- The travelling bridge of a gantry spot welder: it hangs from four overhead rails and carries a carriage underneath.
- Datum: the front rail's line, y = 0, and the bridge's middle, x = 0.
- Above: saddles at y = 0, 275, 775 and 1,050, each under two guide blocks 84 mm long at x = ±58. The X drive's nut housing is at y = 525.
- Below: two carriage rails at x = ±62, y = −70 to 890, M6 every 60 mm; the carriage's screw supports, M5 at x = ±27, y = −7, 8 and 815.5; a hanging column near y = 985, four M10.
- Also below: the carriage's end stops, M8 at x = 85, y = 114, 140, 860 and 886; three switches at x = −93, y = 116, 210 and 704, each on two M3 20 mm apart; the drag chain's bracket, M6 at x = −90, −58 and −15, y = 1,080.
- On the edges, at half thickness: the carriage drive's motor plate in front, M6 at x = ±14 and ±40; a switch vane on the right, M5 at y = 318 and 332.
- Loads, upwards: 3.9 kN from the carriage, anywhere from y = 200 to 800, and 3.2 kN at y = 1,010.
- It is accelerated at every spot, so mass counts.
- Yearly need: 12.

The worst load is 3.9 kN midway in the 500 mm span between the second and third rails. For a plate 200 × 20 mm, simply supported, that is 488 N m and about 40 MPa across the screw holes. It would bend 1.1 mm by itself, where 15 mm would bend 2.6. The carriage rails screwed on every 60 mm stiffen it further.

In 6061 it weighs about 12.5 kg; steel would be 36. The 200 mm width is what two 84 mm blocks at ±58 cover. The length, 1,160 mm, runs from the carriage rails' front end to just behind the rear saddle.

It is milled from tooling plate. Screws for the blocks and the nut housing are sunk from below, so their heads do not project towards the carriage. Two dowel holes per saddle are reamed through both pieces together, so each saddle goes back in the same place on the plate.

The model, in build123d:

```python
"""Bridge plate. Its underside lies on z = 0, and the front rail's line on y = -180."""

import math
from itertools import product as every
from types import SimpleNamespace as Sizes
from build123d import *

UP = (0, 0, 1)
LEFT = (-1, 0, 0)
RIGHT = (1, 0, 0)
FRONT = (0, -1, 0)
BACK = (0, 1, 0)
ORIGIN, SIDES = (0, 0, 0), (-1, 1)
LOW, CUT = (Align.CENTER, Align.CENTER, Align.MIN), Mode.SUBTRACT


def pm(half, about=0):
    """Plus and minus."""
    return (about - half, about + half)


def grid(*axes):
    """All points of the given x, y and z values."""
    return list(every(*[a if isinstance(a, (tuple, list)) else (a,) for a in axes]))


def spaced(count, pitch, about=0):
    return [about + (i - (count - 1) / 2) * pitch for i in range(count)]


def circle(pcd, angles, z=0):
    return [(pcd / 2 * math.cos(math.radians(a)), pcd / 2 * math.sin(math.radians(a)), z) for a in angles]


G18, G14, G38 = 9.728, 13.157, 16.662
PITCH = {3: 0.5, 4: 0.7, 5: 0.8, 6: 1, 8: 1.25, 10: 1.5, 12: 1.75, 20: 2.5, G18: 0.907, G14: 1.337, G38: 1.337}
TAP_DRILL = {3: 2.5, 4: 3.3, 5: 4.2, 6: 5, 8: 6.8, 10: 8.5, 12: 10.2, 20: 17.5, G18: 8.8, G14: 11.8}
CLEARANCE = {3: 3.4, 4: 4.5, 5: 5.5, 6: 6.6, 8: 9, 10: 11, 12: 13.5}
COUNTERBORE = {3: 6.5, 4: 8, 5: 9.5, 6: 11, 8: 15, 10: 18}
DOWEL_D = 6
TUBE = 80
BASE_D = 910
TUBE_Y = (TUBE / 2, BASE_D - TUBE / 2)
RAIL_PITCH = 60
BLOCK = Sizes(h=40, w=48, length=84, steel=58, m=6, deep=8, holes=grid(pm(17.5), pm(17.5), 40))
Y_RAIL_L = 960
X_RAIL_HOLES, Y_RAIL_HOLES, FENCE_RAIL_HOLES = (spaced(n, RAIL_PITCH) for n in (44, 16, 40))
POST_X, POST_Y = 1500, (-180, TUBE_Y[1])
HEAD_FLANGE = (130, 130, 15)
BEAM_Z = 1995
BEAM_Y = (POST_Y[0], 95, 595, POST_Y[1])
SEAT = (2 * POST_X - HEAD_FLANGE[0], TUBE, 16)
BED_T = 4
SEAT_Z = BEAM_Z - SEAT[2] - BED_T
X = Sizes(name="X", d=32, lead=32, length=2890, journal=25, fine=1.5, drive=20, drive_l=18, groove=23.9, clip=1.2, lock=(35, 18),
          nut=(58, 56), flange=(92, 68, 15), nut_m=8, nut_holes=circle(74, (30, 150, 210, 330)),
          bearing=(52, 15), fixed_l=42, cover=12, float_l=30, width=106, height=48, ears=22, boss=64, foot_m=10, foot_x=pm(42.5), foot_z=11,
          coupling=(42, 50), coupling_m=5, hub=17, pinch_z=8.5, pinch_l=16,
          frame=80, pilot=70, shaft=19, shaft_l=35, motor_l=108, motor_m=6, pcd=90, motor_at=-143, watts=1000, torque=3.18, ratio=3, efficiency=0.85)
Y = Sizes(name="Y", d=20, lead=10, length=790, journal=15, fine=1, drive=12, drive_l=20, groove=14.3, clip=1, lock=(22, 10),
          nut=(36, 40), flange=(58, 44, 10), nut_m=6, nut_holes=circle(47, (45, 135, 225, 315)),
          bearing=(32, 9), fixed_l=27, cover=6, float_l=20, width=70, height=28, ears=10, boss=40, foot_m=5, foot_x=pm(27), foot_z=7.5,
          coupling=(32, 40), coupling_m=3, hub=14, pinch_z=6, pinch_l=12,
          frame=60, pilot=50, shaft=14, shaft_l=30, motor_l=120, motor_m=5, pcd=70, motor_at=-106, watts=400, torque=1.27, ratio=1, efficiency=0.9)
for s in (X, Y):
    s.rings_l, s.fixed_at, s.float_at = s.cover + s.fixed_l + 2, -1 - s.cover - s.fixed_l / 2, s.length + s.bearing[1] / 2
    s.motor_holes = circle(s.pcd, (45, 135, 225, 315))
    s.pinch = grid((s.coupling[0] + max(s.shaft, s.drive)) / 4 - 0.5, 5, (s.pinch_z, s.coupling[1] - s.pinch_z))
    s.thrust = round(2 * math.pi * s.torque * s.ratio * s.efficiency / s.lead * 1000)
MOTOR_PLATE_T = 15
REDUCER_L = 90
X.servo_at, Y.servo_at = X.motor_at - REDUCER_L, Y.motor_at
X_SCREW_Y, X_SCREW_Z, X_SHOULDER = sum(POST_Y) / 2, 1955, -1422
BRIDGE_X, BRIDGE_W, BRIDGE_T, BRIDGE_Y = -12, 200, 20, (-250, 910)
SADDLE_T = 15
BRIDGE_Z = SEAT_Z - BLOCK.h - SADDLE_T - BRIDGE_T
X_BLOCKS = pm(58)
SADDLE_DOWELS = pm(90)
X_BLOCK_HOLES = [(x + a, b, 0) for x in X_BLOCKS for a, b, _ in BLOCK.holes]
X_HOUSING, X_HOUSING_SCREWS = (100, 70, X.nut[1]), grid(pm(40), -35, (28, 46))
Y_RAIL_X = pm(62)
Y_RAIL_Y = BRIDGE_Y[0] + Y_RAIL_L / 2
Y_SCREW_Z, Y_SHOULDER = BRIDGE_Z - Y.height, BRIDGE_Y[0] - MOTOR_PLATE_T - Y.motor_at
Y_PLATE_SCREWS = (*pm(40), *pm(14))
Y_STOP_X = 85
Y_STOP_HOLES = (-20, 6)
SWITCH_HOLES = pm(10)
X_SWITCH_Y = 33
Y_SWITCH_X, Y_SWITCH_Y = -93, (-64, 30, 524)
HANGER_Y = BEAM_Y[1] + X_SWITCH_Y - 2
HANGER_HOLES = (12, 26)
HEAD_Y = 500
HEAD_D = 160
Y_RANGE = (-480, 120)
Y_STOP_Y = [HEAD_Y + end + side * HEAD_D / 2 for side, end in zip(SIDES, Y_RANGE)]
CHAIN_BRACKET_SCREWS = grid((-90, -58, -15), 900, 0)
COLUMN_X = 15
COLUMN_Y = 805
COLUMN_SCREWS = [*grid(pm(60), -48, 0), *grid(pm(18, -COLUMN_X), 48, 0)]


def facing(point, way):
    return Plane(origin=point, z_dir=way).location


def shifted(points, x=0, y=0, z=0):
    return [(a + x, b + y, c + z) for a, b, c in points]


def block(xs, ys, zs, mode=Mode.ADD):
    """A box between two values on each axis."""
    with Locations((sum(xs) / 2, sum(ys) / 2, sum(zs) / 2)):
        Box(abs(xs[1] - xs[0]), abs(ys[1] - ys[0]), abs(zs[1] - zs[0]), mode=mode)


def rounds(d, length, way, points, mode=Mode.ADD):
    with Locations(*[facing(p, way) for p in points]):
        Cylinder(d / 2, length, align=LOW, mode=mode)


def drill(d, depth, way, points):
    rounds(d, depth, way, points, CUT)


def clear(m, depth, way, points, sunk=False):
    """Clearance holes, counterbored if the heads are sunk."""
    drill(CLEARANCE[m], depth, way, points)
    if sunk:
        drill(COUNTERBORE[m], m + 1, way, points)


def tap(m, depth, way, points, blind=False):
    """Tapped holes; a blind one is drilled three pitches deeper."""
    drill(m, depth, way, points)
    if blind:
        drill(TAP_DRILL[m], depth + math.ceil(3 * PITCH[m]), way, points)


def at_beams(points, beams=BEAM_Y):
    return [p for y in beams for p in shifted(points, y=y)]


TO_FRONT, TO_BACK, TO_LEFT, TO_RIGHT = (Plane(ORIGIN, x, z).location for x, z in ((RIGHT, FRONT), (LEFT, BACK), (FRONT, LEFT), (BACK, RIGHT)))
BRIDGE = Pos(BRIDGE_X, 0, 0)
X.place, Y.place = Pos(X_SHOULDER, X_SCREW_Y, X_SCREW_Z) * TO_RIGHT, BRIDGE * Pos(0, Y_SHOULDER, Y_SCREW_Z) * TO_BACK

with BuildPart() as plate:
    block(pm(BRIDGE_W / 2), BRIDGE_Y, (0, BRIDGE_T))
    clear(6, BRIDGE_T, UP, at_beams(X_BLOCK_HOLES), sunk=True)
    drill(DOWEL_D, BRIDGE_T, UP, grid(SADDLE_DOWELS, BEAM_Y, 0))
    clear(8, BRIDGE_T, UP, [(z - X_HOUSING[2] / 2, X_SCREW_Y + x, 0) for x, _, z in X_HOUSING_SCREWS], sunk=True)
    tap(6, BRIDGE_T, UP, shifted(grid(Y_RAIL_X, Y_RAIL_HOLES, 0), y=Y_RAIL_Y) + CHAIN_BRACKET_SCREWS)
    tap(8, BRIDGE_T, UP, [(Y_STOP_X, y + side * hole, 0) for side, y in zip(SIDES, Y_STOP_Y) for hole in Y_STOP_HOLES])
    tap(Y.foot_m, BRIDGE_T, UP, shifted(grid(Y.foot_x, (*pm(Y.foot_z, Y.fixed_at), Y.float_at), 0), y=Y_SHOULDER))
    tap(10, BRIDGE_T, UP, shifted(COLUMN_SCREWS, COLUMN_X, COLUMN_Y))
    tap(3, 6, UP, at_beams(grid(Y_SWITCH_X, SWITCH_HOLES, 0), Y_SWITCH_Y), blind=True)
    tap(6, 14, BACK, grid(Y_PLATE_SCREWS, BRIDGE_Y[0], BRIDGE_T / 2), blind=True)
    tap(5, 12, LEFT, shifted(grid(BRIDGE_W / 2, HANGER_HOLES, BRIDGE_T / 2), y=HANGER_Y), blind=True)

result = plate.part
```
